When a breaker pole interrupts a fault, hot gas must get out at the terminal end without the arc following it to the incoming conductor. This part closes that end of the arc chamber. Z is measured from the breaker's back.

- It stands on two ledges at Z 7.5 and reaches up to the chamber's roof at Z 54.
- The chamber is 20.0 mm wide at the ledges and 20.4 mm at the roof.
- It is held between the arc chute's cheeks and two upright ledges, 1.55 mm apart.
- A live copper riser, 16 mm wide, stands 0.1 mm behind it up to Z 23 and must be covered.
- Gas should leave near the front, over the cable terminal.
- It sees a short burst of arc and pressure, and otherwise nothing.
- 160,000 a year.

A flat insulating plate is enough, because the chamber holds it on every side. I cut it from 1.5 mm vulcanised fibre on a steel-rule die. Fibre gives off gas under an arc, which helps to cool it, and the sheet drops into the 1.55 mm gap without any fastening. It must be ordered at 1.5 mm at most, because the usual tolerance of about 0.1 mm either way would let thick sheets jam.

The plate is 46.0 mm high, 0.5 mm less than the space from ledges to roof. Fibre swells in damp air and the die has its tolerance, together a few tenths of a millimetre, and a plate of the full 46.5 mm would then keep the breaker's cover from closing. It is 19.4 mm wide, which leaves 0.3 mm a side at the narrow lower end. At 19.8 mm, swelling and the die could use up the 0.2 mm of play there, and because the chamber tapers, a plate 0.1 mm too wide would wedge about 4 mm above its ledges and again hold the cover open. At 19.4 mm it still overlaps the riser by more than 1 mm a side, even when it lies against one wall.

Four holes of 3.5 mm let the gas out, 38 mm² in all. They lie between Z 40.5 and 50.5, so the plate stays whole for more than 17 mm above the live riser. The strips between the holes are at least 3 mm wide, twice the sheet's thickness, so they survive the die.

CAD program (FreeCAD, mm):

```python
"""Vent plate, drawn lying flat: Y is the height from the breaker's back, the brief's Z, and Z is the thickness."""

import FreeCAD as App
import Part
from FreeCAD import Vector

FLOOR = 3
SHOULDER = 57
ROOF = 3
CHAMBER_W = 20.7
BAR_T = 2.5
BAR_BEND = 2
VENT_T = 1.5
VENT_Z = (FLOOR + BAR_T + BAR_BEND, SHOULDER - ROOF)

width = CHAMBER_W - 1.3
height = VENT_Z[1] - VENT_Z[0] - 0.5  # fibre swells, and mustn't hold the breaker's cover open
plate = Part.makeBox(width, height, VENT_T, Vector(-width / 2, VENT_Z[0], 0))
corners = [e for e in plate.Edges if e.BoundBox.ZLength > VENT_T / 2]
plate = plate.makeFillet(0.5, corners)

holes = [
    Part.makeCylinder(1.75, VENT_T + 2, Vector(x, VENT_Z[1] - 8.5 + y, -1))
    for x in (-7.5 / 2, 7.5 / 2)
    for y in (-6.5 / 2, 6.5 / 2)
]
plate = plate.cut(Part.makeCompound(holes))

result = plate
Part.show(result)
```
